Robot wrist: the piece between the forearm's roll reducer and the tilting head. Datum: the tilt axis (y, left positive) where it crosses the roll axis (x, forward).

- Roll reducer: face at x = -236, pilot 110, ten M6 screws on a 125 circle. Peak 600 N m.
- Tilt reducer: flange 140 across, its back at y = -75. Eight M6 on a 125 circle and two 8 mm dowels, all from outside. Peak 600 N m. Its 12 mm input shaft comes out through the right cheek on the tilt axis, in a 22 x 7 seal.
- Head: 112 across, from y = -32 to 46.
- Bearing cartridges, 65 across with an 88 x 8 flange: one from each side at x = -165, and one from the left at x = 0.
- A toothed belt runs outside each cheek from x = -165 to 0, under a cover 100 wide. Two M6 screws, 50 apart about x = -82.5, hold each cover. The belt's tensioner has an M6 stud midway, 16.55 above their line on the right cheek and below it on the left.
- A 62 x 17 bearing and greased mitre gears sit on the roll axis behind the head.
- Every kilogram here loads the shoulder at 1.9 m.
- 40 a year.

Weight far out on the arm and a shape with bores from five sides point to an aluminium casting. I use A356 in sand, since 40 a year pays for a pattern but not a die, and mill every seat.

Two cheeks grow from a round collar 140 across, which takes the roll reducer. Each wall of the gap between them leans back by 2 mm in 80 from the middle plane, so the pattern draws.

The cheeks differ because they hold different things. The left one is 22 thick: a cartridge flange sinks in 8 and leaves 14 of bore to hold it. The right one is milled to 13, from y = -75 to -88, and the tilt reducer is screwed flat against it. At peak each of its screws carries 600 / 0.0625 / 8 = 1200 N, and the dowels back them up.

The roll reducer's screws see 960 N each. They are M6 x 35 and pass through its 24 mm flange, so they fill 11 of the 13 mm of thread: 1.8 times their diameter, within the 1.5 to 2 that aluminium needs. Threaded ports let grease in and out of the gear room.

The part in CadQuery (millimetres):

```python
"""Wrist fork."""

import math
import cadquery as cq

PITCH = {3: 0.5, 4: 0.7, 5: 0.8, 6: 1, 8: 1.25, 10: 1.5, 12: 1.75, 16: 2, 20: 2.5}
CLEAR = {3: 3.4, 4: 4.5, 5: 5.5, 6: 6.6, 8: 9, 10: 11, 12: 13.5, 16: 17.5, 20: 22}
LEAD_IN = 0.5


def polar(radius, degrees):
    return radius * math.cos(math.radians(degrees)), radius * math.sin(math.radians(degrees))


def ring(circle, angles):
    """Points on a bolt circle: a count, evenly spaced from half a step, or a list of angles."""
    angles = [(k + 0.5) * 360 / angles for k in range(angles)] if isinstance(angles, int) else angles
    return [polar(circle / 2, a) for a in angles]


FOREARM = 1016
J4_REDUCER = {"body": 110, "back": 38, "case_bolts": (125, 10)}
J5_REDUCER = {"flange": 140, "case_bolts": (125, range(-105, 106, 30))}
J5_DOWELS = (J5_REDUCER["case_bolts"][0], (90, 270))
DOWEL = (8, 20)
BEARINGS = {"6305": (25, 62, 17)}
BEARING_FIT = 0.01
GREASE_PLUG = (8, 8)
FOREARM_END = 745
FORK_BACK, FORK_CROTCH, FORK_HALF = FOREARM_END - 3 + J4_REDUCER["back"] - FOREARM, -124, 52
LEFT_CHEEK, RIGHT_CHEEK = (50, 72), (-75, -88)  # inner face, outer face
CROSS_BACK = 165
CARTRIDGE_D = 65
CARTRIDGE_FLANGE = 88
CARTRIDGE_RIM = 8
CARTRIDGE_BOLTS = (77, [0, 110, 250])
BELT_COVER_SCREWS = 50
TENSIONER_D = 30.7
J5_SEAL = (12, 22, 7)
CHEEK_PLUGS = (76, (70, 290))
PULLEY_D = 49.8
TENSIONER_PUSH = 7  # the tensioner bows the belt out by this much, and its eccentric of 2 sets the tension from there
TENSIONER = (0, (PULLEY_D - TENSIONER_D) / 2 + TENSIONER_PUSH)  # under a belt cover
RECESS_CORNER = 10.5
TAP_RUN_OUT = 2.5  # pitches of drilled hole under a blind thread


def right_face(x, depth=0):
    """The plane of the right cheek's outer face, or one at a depth below it."""
    return cq.Plane((x, RIGHT_CHEEK[1] + depth, 0), (1, 0, 0), (0, -1, 0))


def left_face(x, depth=0):
    """The plane of the left cheek's outer face, or one at a depth below it."""
    return cq.Plane((x, LEFT_CHEEK[1] - depth, 0), (1, 0, 0), (0, 1, 0))


def turned(profile):
    """The solid of revolution of corners (radius, z) about the z axis."""
    return cq.Workplane("XZ").polyline(profile).close().revolve(360, (0, 0, 0), (0, 1, 0)).val()


def hole(d, depth):
    return turned([(0, 0), (d / 2, 0), (d / 2, -depth), (0, -depth)])


def seat(d, depth):
    r = d / 2
    return turned([(0, 0), (r + LEAD_IN, 0), (r, -LEAD_IN), (r, -depth), (0, -depth)])


def reamed(d, depth):
    r, core = d / 2, d / 2 - 0.22
    return turned([(0, 0), (r, 0), (r, -depth), (core, -depth), (0, -depth - 0.6 * core)])


def tapped(d, depth):
    r, core, drilled = d / 2, (d - PITCH[d]) / 2, depth + TAP_RUN_OUT * PITCH[d]
    return turned([(0, 0), (r, 0), (r, -depth), (core, -depth), (core, -drilled), (0, -drilled - 0.6 * core)])


def cartridge_bore(deep):
    rim, r = (CARTRIDGE_FLANGE + 1) / 2, CARTRIDGE_D / 2
    return turned([
        (0, 0), (rim, 0), (rim, -CARTRIDGE_RIM), (r + LEAD_IN, -CARTRIDGE_RIM),
        (r, -CARTRIDGE_RIM - LEAD_IN), (r, -deep), (0, -deep),
    ])


def placed(tool, plane, points=((0, 0),)):
    """Copies of a cutter at points of a plane."""
    return cq.Workplane(plane).pushPoints(list(points)).eachpoint(lambda at: tool.moved(at), True)


def fork_skin():
    left, right = LEFT_CHEEK[1], RIGHT_CHEEK[1]
    fork = (
        cq.Workplane("XZ", origin=(0, left, 0))
        .moveTo(FORK_BACK + 8, 0)
        .lineTo(FORK_BACK + 12, -FORK_HALF)
        .lineTo(0, -FORK_HALF)
        .threePointArc((FORK_HALF, 0), (0, FORK_HALF))
        .lineTo(FORK_BACK + 12, FORK_HALF)
        .close()
        .extrude(left - right)
    )
    reducer_pad = (
        cq.Workplane("XZ", origin=(0, right, 0))
        .circle((J5_REDUCER["flange"] + 2) / 2)
        .extrude(-(RIGHT_CHEEK[0] + 8 - right))
    )
    neck = (
        cq.Workplane("XY")
        .polyline([(FORK_BACK, 0), (FORK_BACK, 70), (FORK_BACK + 24, 70), (FORK_BACK + 62, 48), (FORK_BACK + 62, 0)])
        .close()
        .revolve(360, (0, 0, 0), (1, 0, 0))
        .edges("%CIRCLE").edges(">>X[1]")
        .fillet(6)
    )
    sections = []
    for z, grow in ((-80, 2), (0, 0), (80, 2)):
        x0, x1 = FORK_CROTCH - grow, 120
        y0, y1 = RIGHT_CHEEK[0] + 4 - grow, LEFT_CHEEK[0] + grow
        section = cq.Sketch().rect(x1 - x0, y1 - y0).vertices().fillet(8).reset()
        sections.append(section.moved(cq.Location(cq.Vector((x0 + x1) / 2, (y0 + y1) / 2, z))))
    gap = cq.Workplane("XY").placeSketch(*sections).loft(ruled=True)
    return fork.union(reducer_pad).union(neck).cut(gap)


def make_wrist_fork():
    fork = fork_skin()

    # forearm end: reducer seat, bearing seat and the bore behind them
    back = cq.Plane((FORK_BACK, 0, 0), (0, 1, 0), (-1, 0, 0))
    body, bearing = J4_REDUCER["body"] / 2, (BEARINGS["6305"][1] - BEARING_FIT) / 2
    bore = turned([
        (0, 0), (body + LEAD_IN, 0), (body, -LEAD_IN), (body, -10),
        (bearing + LEAD_IN, -10), (bearing, -10 - LEAD_IN), (bearing, -29),
        (59.2 / 2, -29), (59.2 / 2, -71), (0, -71),
    ])
    fork = fork.cut(placed(bore, back))
    fork = fork.cut(placed(tapped(6, 13), back, ring(*J4_REDUCER["case_bolts"])))

    # right cheek: seal, dowels, plugs and reducer bolts
    cheek = right_face(0)
    fork = fork.cut(placed(seat(J5_SEAL[1], J5_SEAL[2] + 1), cheek))
    fork = fork.cut(placed(reamed(DOWEL[0], 18), cheek, ring(*J5_DOWELS)))
    fork = fork.cut(placed(hole(GREASE_PLUG[0], 13), cheek, ring(*CHEEK_PLUGS)))
    fork = fork.cut(placed(hole(16, 18), cheek))
    fork = fork.cut(placed(hole(CLEAR[6], 18), cheek, ring(*J5_REDUCER["case_bolts"])))

    # grease ports
    for side in (1, -1):
        port = cq.Plane((-CROSS_BACK, -10 * side, FORK_HALF * side), (1, 0, 0), (0, 0, side))
        fork = fork.cut(placed(hole(6, 21), port))
        fork = fork.cut(placed(tapped(GREASE_PLUG[0], GREASE_PLUG[1] + 4), port))

    # recess for the reducer inside the right cheek
    recess = cq.Workplane("XY", origin=(0, RIGHT_CHEEK[0] + 12, 0)).box(170, 24, 146).edges("|Z").fillet(RECESS_CORNER)
    fork = fork.cut(recess)

    # bearing cartridges
    for face, x, deep, screw in (
        (right_face, -CROSS_BACK, -RIGHT_CHEEK[1], tapped(5, 10)),
        (left_face, -CROSS_BACK, LEFT_CHEEK[1] + 1, tapped(5, 10)),
        (left_face, 0, 24, hole(5, 24 - CARTRIDGE_RIM)),
    ):
        fork = fork.cut(placed(cartridge_bore(deep), face(x)))
        fork = fork.cut(placed(screw, face(x, CARTRIDGE_RIM), ring(*CARTRIDGE_BOLTS)))

    # belt cover screws and tensioners
    screws = [(-BELT_COVER_SCREWS / 2, 0), (BELT_COVER_SCREWS / 2, 0), TENSIONER]
    for face in (right_face, left_face):
        fork = fork.cut(placed(hole(6, 23), face(-CROSS_BACK / 2), screws))
    return fork


result = make_wrist_fork()
```
